A steel lid, 2 mm thick, closes the hatch of a control cabinet. Along its front side it must be held without screws, by three of these parts fixed to its underside, 120 mm apart. The lid is laid on and slid about 12 mm forward, so that each part passes under the hatch's straight edge, which is 1.5 mm sheet. Between lid and sheet lies a sponge seal, 7.5 mm high when free, and it must end up squeezed to 5.6 mm. The lid comes off at every service, by hand. Indoors; 300 a year.

Before the lid slides, the sheet's lower face lies 7.5 + 1.5 = 9.0 mm below the lid. Once closed it lies at 7.1 mm. The hook has to catch at the first height and finish at the second, so it has a cone.

The Ø24 rim begins 9.8 mm below the lid and passes under the sheet with the seal still free. The cone rises 2.5 mm to a flat seat at 7.3 mm, 0.2 mm more than the closed stack needs. Sliding the lid draws it down onto the seal. Below the cone a 1 mm rim keeps the edge from being sharp.

A round hook works at any angle, so it needs no aligning when it is welded on by the end of its Ø8 neck. The stud gun melts off about 1 mm of that neck. Turned to the finished 7.3 mm, the neck would leave the rim beginning at 8.8 mm, and it would not pass under the sheet at 9.0 mm. So the neck is turned 1 mm longer, to 8.3 mm, and the length is corrected on a trial weld until the seat ends at 7.3 mm. It is turned from 25 mm S235 bar, neck first. This steel welds readily to the lid.

The model, in CadQuery:

```python
"""Lid hook. Its cone draws the lid down onto the seal as it is pushed under the hatch's edge.

Drawn upside down: z = 0 is the lid's underside, and z grows downward from there to the rim."""

import cadquery as cq

SHEET_T = 1.5
SEAL_GAP = 5.6
HOOK_D = 24
HOOK_SEAT_D = 16
HOOK_LEAD = 2.5
HOOK_RIM = 1
HOOK_NECK_D = 8
WELD_LOSS = 1  # the stud gun melts this off the neck, which is drawn that much longer, above z = 0
HOOK_GAP = SEAL_GAP + SHEET_T + 0.2

HOOK_END = HOOK_GAP + HOOK_LEAD + HOOK_RIM

hook = (
    cq.Workplane("XZ")
    .moveTo(0, -WELD_LOSS)
    .lineTo(HOOK_NECK_D / 2, -WELD_LOSS)
    .lineTo(HOOK_NECK_D / 2, HOOK_GAP)
    .lineTo(HOOK_SEAT_D / 2, HOOK_GAP)
    .lineTo(HOOK_D / 2, HOOK_GAP + HOOK_LEAD)
    .lineTo(HOOK_D / 2, HOOK_END)
    .lineTo(0, HOOK_END)
    .close()
    .revolve(360, (0, 0, 0), (0, 1, 0))
    .faces(">Z")
    .edges()
    .chamfer(0.3)
)

result = hook
```
